At the end of each of a drone's six arms, a motor stands on a round 40 mm carbon tube; this part joins them, 12,000 a year. Take the tube's axis under the motor's axis as origin, x outward. The motor's foot lies at z = 32 mm and has four M4 threads, 7 mm deep, on a 36 mm circle. The tube ends at x = 27, and has a 4.1 mm hole in its top at x = 0 that must set the motor upright. A cap closes round the tube from below, drawn up by M3 screws at x = −30 and 22, y = ±23, with a 0.6 mm gap at mid-height. A plastic shroud is fixed by three M3 screws a side, at x/z = −16/24, 22/24 and 32/5. The motor lifts with 137 N and twists with up to 5.2 N·m, in spray and constant vibration.

Lift and twist both reach the tube by clamping, so the mount is the upper half of a clamp with a flat deck on top. Die-cast A380 gives deck, screw bosses and saddle in one shot, and powder coating keeps the spray off.

The deck is 4 mm thick, so an M4 × 10 screw from below enters the motor's foot by 6 mm. The side walls are 2.5 mm, and the inside is cored from below. Between deck and tube stand two cross ribs, at x = −19 and 0, which spread the clamp's force along the thin-walled tube.

The lift acts nearer to the cap's outer screws, at x = 22, which carry 137 × 30 / 52 / 2 = 40 N each; the inner two carry 137 × 22 / 52 / 2 = 29 N each. All four engage 8 mm of thread, and with so little lift to carry, their preload serves to grip the tube. A reamed hole in a boss under the deck holds a 4 mm dowel that enters the tube's hole and sets the motor upright. The outer walls have 1.5 degrees of draft, and the shroud's threads are drilled square to them.

The part in CadQuery (millimetres):

```python
"""Motor mount."""

import math
import cadquery as cq

CAST_DRAFT = 1.5
TUBE_D = 40
TUBE_END = 27
MOUNT_FROM, MOUNT_TO, MOUNT_HALF, MOUNT_TOP, MOUNT_GAP, MOUNT_WALL, MOUNT_DECK = -37, 38.5, 26.5, 32, 0.3, 2.5, 4
CLAMP_XS = (-30, 22)
CLAMP_Y = 23
DOWEL_D = 4
SADDLE_RIBS = (-19, 0)
SHROUD_SCREWS = [(-16, 24), (22, 24), (32, 5)]
MOTOR_PCD = 36
PITCH = {3: 0.5, 4: 0.7, 5: 0.8, 6: 1, 8: 1, 10: 1, 20: 1.5, 25: 1.5}
UP, DOWN = (0, 0, 1), (0, 0, -1)
BOTH = (1, -1)


def polar(radius, angle):
    return radius * math.cos(math.radians(angle)), radius * math.sin(math.radians(angle))


def bolt_circle(diameter):
    return [polar(diameter / 2, 45 + 90 * k) for k in range(4)]


def slope(angle):
    return math.tan(math.radians(angle))


def outline(z, points, inset=0):
    """A clockwise polygon of (x, y, corner radius), moved in by inset; only square corners may be round."""
    path = cq.Workplane("XY", origin=(0, 0, z))
    for i, (x, y, radius) in enumerate(points):
        corner = cq.Vector(x, y)
        before = (corner - cq.Vector(*points[i - 1][:2])).normalized()
        after = (cq.Vector(*points[(i + 1) % len(points)][:2]) - corner).normalized()
        inward = cq.Vector(before.y + after.y, -before.x - after.x)
        corner = corner + inward * (inset / (1 + before.dot(after)))
        if radius:
            # outer corners tighten as the outline shrinks, inner ones open up
            radius += math.copysign(inset, before.cross(after).z)
        start = corner - before * radius
        path = path.lineTo(start.x, start.y) if i else path.moveTo(start.x, start.y)
        if radius:
            middle = corner + (after - before) * (radius * (1 - math.sqrt(0.5)))
            end = corner + after * radius
            path = path.threePointArc((middle.x, middle.y), (end.x, end.y))
    return path.close().val()


def oblong(u0, u1, v0, v1, radius=0):
    return [(u0, v1, radius), (u1, v1, radius), (u1, v0, radius), (u0, v0, radius)]


def drafted(points, z0, z1, angle):
    """A drafted prism from z0 to z1; it narrows away from z0."""
    inset = abs(z1 - z0) * slope(angle)
    return cq.Solid.makeLoft([outline(z0, points), outline(z1, points, inset)], True)


def hole_room(at, along, r, depth, mouth):
    room = (
        cq.Workplane("XZ")
        .polyline([(0, -0.5), (0, depth), (r, depth - 0.6 * r), *mouth])
        .close()
        .revolve(360, (0, 0, 0), (0, 1, 0))
    )
    return room.val().moved(cq.Plane(origin=at, normal=along).location)


def drilled(at, along, d, depth):
    return hole_room(at, along, d / 2, depth, [(d / 2, -0.5)])


def tapped(at, along, size, thread, depth):
    r = (size - PITCH[size]) / 2
    return hole_room(at, along, r, depth, [(r, thread), (size / 2, thread), (size / 2, -0.5)])


def mount_side(z):
    return MOUNT_HALF - (z - MOUNT_GAP) * slope(CAST_DRAFT)


CLAMP_SPOTS = [(x, s * CLAMP_Y) for x in CLAMP_XS for s in BOTH]
MOUNT_HOLES = (
    [tapped((x, y, MOUNT_GAP), UP, 3, 10, 13) for x, y in CLAMP_SPOTS]
    + [drilled((0, 0, TUBE_D / 2), UP, DOWEL_D - 0.03, MOUNT_TOP - TUBE_D / 2 + 3)]
    + [drilled((x, y, MOUNT_TOP), DOWN, 4.5, MOUNT_DECK + 2) for x, y in bolt_circle(MOTOR_PCD)]
    + [tapped((x, s * mount_side(z), z), (0, -s, -slope(CAST_DRAFT)), 3, 5.5, 8) for s in BOTH for x, z in SHROUD_SCREWS]
)


def mount_casting():
    inner, ceiling = MOUNT_HALF - MOUNT_WALL, MOUNT_TOP - MOUNT_DECK
    block = oblong(MOUNT_FROM, MOUNT_TO, -MOUNT_HALF, MOUNT_HALF, 3)
    mount = cq.Workplane(obj=drafted(block, MOUNT_GAP, MOUNT_TOP, CAST_DRAFT))
    bay = [(-33.5, 19.5, 2), (-26, 19.5, 0.5), (-26, inner, 1.8), (-19.5, inner, 1.8), (-19.5, 20.5, 0.5), (-12.5, 20.5, 0.5), (-12.5, inner, 1.8), (18.5, inner, 1.8),
           (18.5, 20, 0), (20.8, 19, 0)]
    for room in (bay, [(23.2, 20.5, 2), (MOUNT_TO - MOUNT_WALL, 20.5, 2)]):
        points = [*room, *[(x, -y, r) for x, y, r in reversed(room)]]
        mount = mount.cut(cq.Workplane(obj=drafted(points, MOUNT_GAP, ceiling, 2)))
    for x in SADDLE_RIBS:  # spread the clamp's force along the tube
        rib = oblong(x - 1.8, x + 1.8, -inner - 0.8, inner + 0.8)
        mount = mount.union(cq.Workplane(obj=drafted(rib, ceiling, 6, CAST_DRAFT)))
    boss_r, boss_h = DOWEL_D + 0.25, ceiling - (TUBE_D / 2 - 1)
    boss = cq.Solid.makeCone(boss_r, boss_r - boss_h * slope(CAST_DRAFT), boss_h, cq.Vector(0, 0, ceiling), cq.Vector(*DOWN))
    mount = mount.union(cq.Workplane(obj=boss))
    tube = cq.Workplane("YZ", origin=(MOUNT_FROM, 0, 0)).circle(TUBE_D / 2).extrude(TUBE_END - MOUNT_FROM + 0.5)
    return mount.cut(tube)


piece = mount_casting()
for hole in MOUNT_HOLES:
    piece = piece.cut(cq.Workplane(obj=hole))

result = piece
```
